Behind each half of a snow plough blade stand three upright steel ribs. They need to be tied together lengthwise, so that the blade's end does not bend back when it hits something. Two ties per half do this, one above the other.

From the blade's middle, the ribs are centred at 137, 397 and 457 mm, and are 4 mm thick. Each has square openings of 30.3 mm with 4 mm corner radii, all in line, through which your part is pushed. The blade itself ends at 500 mm.

The worst load is 830 N straight back at the outermost rib, with the innermost rib held; assume that the two ties share it and ignore help from the blade's skin. Wet snow and salt surround it. We use 1,200 a year.

Square openings in line ask for a plain square tube, so I saw 30 × 30 mm stock in S235. At its nominal size it slides through with 0.3 mm to spare and needs no other work before welding. Ordinary structural tube may be 0.5 mm oversize, though, and would jam. The order therefore says that every bar must pass a 30.3 mm square opening with 4 mm corner radii, and I try each bar in a spare rib before sawing it.

The wall follows from the end load. Half of 830 N acts 320 mm from the innermost rib, which makes 133 N m. A 2 mm wall has a section modulus of about 1,810 mm³, so the stress is 73 MPa against a yield of 235. A thicker wall would only add weight to a blade that has to be lifted.

The length is 332 mm. That is the span over the outer faces of the end ribs, 324 mm, plus 4 mm at each end as a land for a fillet weld all round. The ends stay open, so washing liquid and meltwater can run out. The tube is powder coated with the finished blade. Powder reaches only a little way into the ends, and salt water would rust the bare steel further in, so cavity wax is sprayed through the whole length of each tube once the blade has cooled from the oven.

The part in CadQuery (millimetres):

```python
"""Blade tube, drawn upright: z = 0 is its inner end, 131 mm from the blade's middle, and z runs outward along the blade."""

import cadquery as cq

TUBE_WALL = 2
RIB_T = 4
RIB_YS = (137, 397, 457)
BLADE_TUBE = 30
TUBE_PROUD = 4
BLADE_TUBE_Y = (RIB_YS[0] - RIB_T / 2 - TUBE_PROUD, RIB_YS[2] + RIB_T / 2 + TUBE_PROUD)


def square_tube(size, length, wall=TUBE_WALL):
    outer = cq.Workplane("XY").rect(size, size).extrude(length).edges("|Z").fillet(2 * wall)
    bore = (
        cq.Workplane("XY")
        .rect(size - 2 * wall, size - 2 * wall)
        .extrude(length)
        .edges("|Z")
        .fillet(wall)
    )
    return outer.cut(bore)


result = square_tube(BLADE_TUBE, BLADE_TUBE_Y[1] - BLADE_TUBE_Y[0])
```
